A pipetting probe moves up and down on a toothed slider. Design the slider, which also holds the probe tube and keeps it electrically apart from the machine, because the probe senses liquid.

Datum: slider axis, and the guide's lower end.

- Guide bore 12.08 mm. Guide and the plate on top of it are 62 mm high together.
- Travel from the raised position: 130 mm down and 8 mm up. Fittings at the slider's two ends are the stops, against the plate's top and the guide's lower end.
- Pinion: module 1, 18 teeth, 8 mm wide, axis 14 mm in front of the slider's, 24 mm up. Force up to 18 N.
- The probe, a 2 mm steel tube, runs right through, held by an insulating fitting with an M5 thread, 7 mm long, at each end.
- An inductive sensor behind the slider, 8 mm up, must recognise the raised position. It is an M5 sensor, its face 0.6 mm off the slider, and it senses any metal within 1.5 mm.
- The slider should be light, as a friction plunger holds it when power is off.
- 400 a year.

Guide, travel and stops fix the length: 8 + 62 + 130 = 200 mm. The slider is a tube 12 mm outside, so it runs directly in the round guide with 0.08 mm play.

The bore is 4.2 mm, leaving 1.1 mm of air all round the probe for insulation. M5 threads 10 mm deep in both ends take the fittings.

The teeth are cut straight into the front. Pinion radius 9 mm from an axis 14 mm away puts the pitch line 5 mm from the slider's centre. The roots then lie 3.75 mm out, with 1.65 mm of wall left over the bore. Teeth are about 6.6 mm wide at the pitch line, so 18 N stresses them by only some 9 MPa. Fifty gaps cover the 138 mm travel with a few millimetres over at each end.

A flat across the back, 8 mm long and 2 mm deep, centred 16 mm from the lower end, faces the sensor when raised. Its floor is 2.6 mm from the sensor, well out of its range, and 1.9 mm of wall is left over the bore. A 3.5 mm hole is too small: the sensor's face is 5 mm across, so metal round the hole still faces about half of it, and the sensor may not switch.

I saw it from 14 mm 6061-T6 bar, gun-drill the bore and turn the outside to 12 mm, coating included; drawn tube used as it comes can be out by as much as the play. It weighs about 50 g, and hard anodising protects teeth and sliding surface.

The part in build123d (millimetres):

```python
"""Probe rack. A tube, about its axis, with teeth on its front (-x), and across its back the flat that the home sensor finds.

Drawn raised; z counts from the floor under the machine, so the guide's lower end is at z = 1066.
"""

import math
from build123d import *

X, Y, Z = Vector(1, 0, 0), Vector(0, 1, 0), Vector(0, 0, 1)
ADD = Mode.ADD
CUT = Mode.SUBTRACT
MODULE, TEETH = 1, 18  # the pinion
PITCH_R = MODULE * TEETH / 2
PROBE = (434, 250)
RACK_Z = (1058, 1258)
RACK_D = 12
Z_PINION = (PROBE[0] - PITCH_R - 5, 1090)
GUIDE_Z = 1066
Z_SENSOR = (PROBE[1], GUIDE_Z + 8)
FLAT_X = RACK_D / 2 - 2  # floor of the home sensor's flat, which is longer than the sensor's 5 mm face
FLAT_Z = (Z_SENSOR[1] - 4, Z_SENSOR[1] + 4)


def sin(degrees):
    return math.sin(math.radians(degrees))


def tan(degrees):
    return math.tan(math.radians(degrees))


def outline(*corners):
    """A sketch through corners (u, v) or (u, v, radius)."""
    runs = []
    for before, here, after in zip([corners[-1], *corners], corners, [*corners[1:], corners[0]]):
        p = Vector(*here[:2])
        if len(here) < 3 or not here[2]:
            runs.append((p, None, p))
            continue
        a, b = (Vector(*before[:2]) - p).normalized(), (Vector(*after[:2]) - p).normalized()
        half = a.get_angle(b) / 2
        runs.append((p + a * (here[2] / tan(half)), p + (a + b).normalized() * (here[2] / sin(half) - here[2]), p + b * (here[2] / tan(half))))
    edges = []
    for run, following in zip(runs, [*runs[1:], runs[0]]):
        edges += [] if run[1] is None else [Edge.make_three_point_arc(*run)]
        edges += [Edge.make_line(run[2], following[0])] if (run[2] - following[0]).length > 1e-6 else []
    return Face(Wire(edges))


def disc(u, v, d):
    return Face(Wire.make_circle(d / 2, Plane((u, v, 0))))


def across(axis, at):
    """The sketch plane across an axis: (y, z) across x, (x, z) across y, (x, y) across z."""
    return {"x": Plane.YZ.offset(at), "y": Plane.XZ.offset(-at), "z": Plane.XY.offset(at)}[axis]


def pad(axis, sketches, start, end, mode=ADD):
    """Extrudes sketches along an axis, from start to end."""
    sketches = sketches if isinstance(sketches, list) else [sketches]
    extrude([across(axis, start) * s for s in sketches], amount=abs(end - start), dir={"x": X, "y": Y, "z": Z}[axis] * math.copysign(1, end - start), mode=mode)


def bores(axis, spots, d, start, end, mode=CUT):
    """Round holes along an axis, or pins if they are added."""
    pad(axis, [disc(*s, d) for s in spots], start, end, mode)


def spun(*profile, mode=ADD):
    """Revolves (radius, z) about z."""
    revolve(Plane.XZ * outline(*profile), Axis.Z, mode=mode)


def rack_gaps(first, count, root):
    """The gaps of a straight rack along u, with its pitch line at v = 0; root is +1 or -1, the side on which its body lies."""
    half = math.pi * MODULE / 4 + 0.03
    return [outline(*[(first + math.pi * MODULE * k + s * (half - depth * tan(20)), root * depth) for s, depth in ((-1, -1.2), (-1, 1.25), (1, 1.25), (1, -1.2))]) for k in range(count)]


teeth = True

with BuildPart() as rack:
    spun((2.1, RACK_Z[0]), (RACK_D / 2, RACK_Z[0]), (RACK_D / 2, RACK_Z[1]), (2.1, RACK_Z[1]))
    bores("z", [(0, 0)], 5, RACK_Z[0], RACK_Z[0] + 10)
    bores("z", [(0, 0)], 5, RACK_Z[1] - 10, RACK_Z[1])
    pad("y", outline((FLAT_X, FLAT_Z[0]), (RACK_D, FLAT_Z[0]), (RACK_D, FLAT_Z[1]), (FLAT_X, FLAT_Z[1])), -RACK_D, RACK_D, CUT)
    if teeth:
        pad("y", [Pos(-5, 0) * Rot(0, 0, 90) * gap for gap in rack_gaps(Z_PINION[1] - 5 * math.pi * MODULE, 50, -1)], -RACK_D, RACK_D, CUT)

result = rack.part
```
